Give a friendly robot the ear on your left as you face it: fixed, cat-like, and readable from across a room.

It plugs into the side of the head's rear cover. There a flat seat 12 mm square has a hole 7.4 mm in diameter and 13.9 deep, with a flat on its front side, 2.7 mm from the axis. The seat's middle is your datum, and the hole's direction already gives the ear its lean. A 2.9 × 9.5 mm tapping screw comes from the front through a 3.2 mm hole and crosses the axis 9.6 mm below the seat.

People will touch it: count on 5 N sideways at the tip. Stay within 70 mm above the axis, 30 below, 25 to the front and rear, and 10 mm out from the seat, because the ears swing widest when the head turns. Production is 20 a year.

An ear that reads from afar needs an outline, not depth. So it is a flat five-cornered blade, 4 mm thick and about 78 mm high, its tip 59 mm above the peg. It is printed in PLA on its outer face with the peg upward, which needs no support and gives the visible side a smooth finish.

A 10 mm collar sits on the seat and holds the blade 2.6 mm off it. The 7 mm peg is 13 mm long, and its flat sets the angle. A 2.3 mm pilot hole starts from that flat, so the screw pulls flat against flat and takes out the play.

The weak spot is the peg's root, where the layers lie across the pull. 5 N × 59 mm = 295 N·mm on about 32 mm³ gives 9 MPa, which bonded PLA layers carry. The edges have 0.4 mm chamfers for the hands that touch it.

The model, in CadQuery:

```python
"""Left ear, seen from the front. The finished part's origin is on the peg's axis at the blade's inner face, 2.6 mm out from the seat; x runs along the peg into the head, y to the rear, z up."""

import math

import cadquery as cq

PILOT = 2.3
LEAD_IN = 0.4
PEG_D, PEG_FLAT = 7, 2.7  # the peg's diameter, and its flat's distance from the axis
EAR_OUTLINE = [(-9, -19, 7), (10, -19, 7), (16, 19, 6), (-3, 62, 3), (-18.5, 37, 2)]  # y, z, corner radius
EAR_T, EAR_COLLAR = 4, 2.6
EAR_PEG = 13
EAR_SCREW = 12.2


def keyed_peg():
    """Round, with a flat that clocks it."""
    half_flat = math.sqrt((PEG_D / 2) ** 2 - PEG_FLAT**2)
    return (
        cq.Workplane("YZ", origin=(EAR_COLLAR, 0, 0))
        .moveTo(-PEG_FLAT, -half_flat)
        .threePointArc((PEG_D / 2, 0), (-PEG_FLAT, half_flat))
        .close()
        .extrude(EAR_PEG)
        .faces(">X")
        .edges()
        .chamfer(LEAD_IN)
    )


def make_left_ear():
    blade = cq.Workplane("YZ").polyline([c[:2] for c in EAR_OUTLINE]).close().extrude(-EAR_T)
    for y, z, r in EAR_OUTLINE:
        blade = blade.edges(cq.selectors.NearestToPointSelector((-EAR_T / 2, y, z))).fillet(r)
    blade = blade.faces("<X or >X").edges().chamfer(LEAD_IN)

    collar = cq.Workplane("YZ").circle(5).extrude(EAR_COLLAR)
    screw_hole = cq.Workplane("XZ", origin=(EAR_SCREW, 0, 0)).circle(PILOT / 2).extrude(PEG_D, both=True)
    return blade.union(collar).union(keyed_peg()).cut(screw_hole)


result = make_left_ear()
```
